Two ring magnets face each other in the foot of a vacuum pump and hold the floating rotor by a disc that turns between them. I need the part that sets their distance.

Starting from the lower magnet's face:
- The disc, 82 mm across and 5 mm thick, must float with a gap of 0.5 mm below and 0.5 mm above. It turns at 30,000 rpm and can move 0.15 mm sideways before touchdown bearings catch the shaft.
- Both magnets are steel, about 90 mm across, with flat faces. Their outer poles extend from 72 mm diameter to the edge.
- All of it sits in a 90 mm bore in the pump's base.

Screws pull the lower magnet up, and their whole force, about 10 kN, goes through your part into the upper one. Each magnet must pull the disc its own way only, so no flux may pass from one to the other here. Dry nitrogen, in vacuum. 400 a year.

Magnetic steel is ruled out first. It would lead one magnet's flux into the other, and that magnet would then pull the disc both ways. 6061-T6 is not magnetic and is strong enough.

The height is the disc plus its two gaps: 5 + 0.5 + 0.5 = 6 mm. It sets both gaps together, so this is the size to hold closely.

The ring fits between the disc and the base. An 84 mm bore leaves 1 mm round the disc, against 0.15 mm of sideways movement. The outside is 89.9 mm, which slides into the 90 mm bore and keeps the ring central.

That leaves a wall of 2.95 mm. With 0.5 mm chamfers on all edges, each end bears on a band 1.95 mm wide, or 533 mm². The clamping force presses on it with 10,000 / 533 = 19 MPa, far below the alloy's yield.

It is turned from tube and has no top or bottom, so it cannot be fitted wrongly.

The model, in FreeCAD:

```python
"""Yoke spacer."""

import FreeCAD as App
import Part
from FreeCAD import Vector

EDGE = 0.5  # chamfer on turned edges
SLIP = 0.025  # half the ring's radial play in the base's bore
THRUST_GAP = 0.5  # magnetic gap
THRUST_Z, THRUST_T, THRUST_R = 118.5, 5, 41
YOKE_R = 45
LOWER_POLE_Z, UPPER_POLE_Z = THRUST_Z - THRUST_GAP, THRUST_Z + THRUST_T + THRUST_GAP


def ring(bore, outside, height):
    return Part.makeCylinder(outside, height).cut(Part.makeCylinder(bore, height))


piece = ring(THRUST_R + 1, YOKE_R - 2 * SLIP, UPPER_POLE_Z - LOWER_POLE_Z)
rims = [e for e in piece.Edges if isinstance(e.Curve, Part.Circle)]

result = piece.makeChamfer(EDGE, rims)
Part.show(result)
```
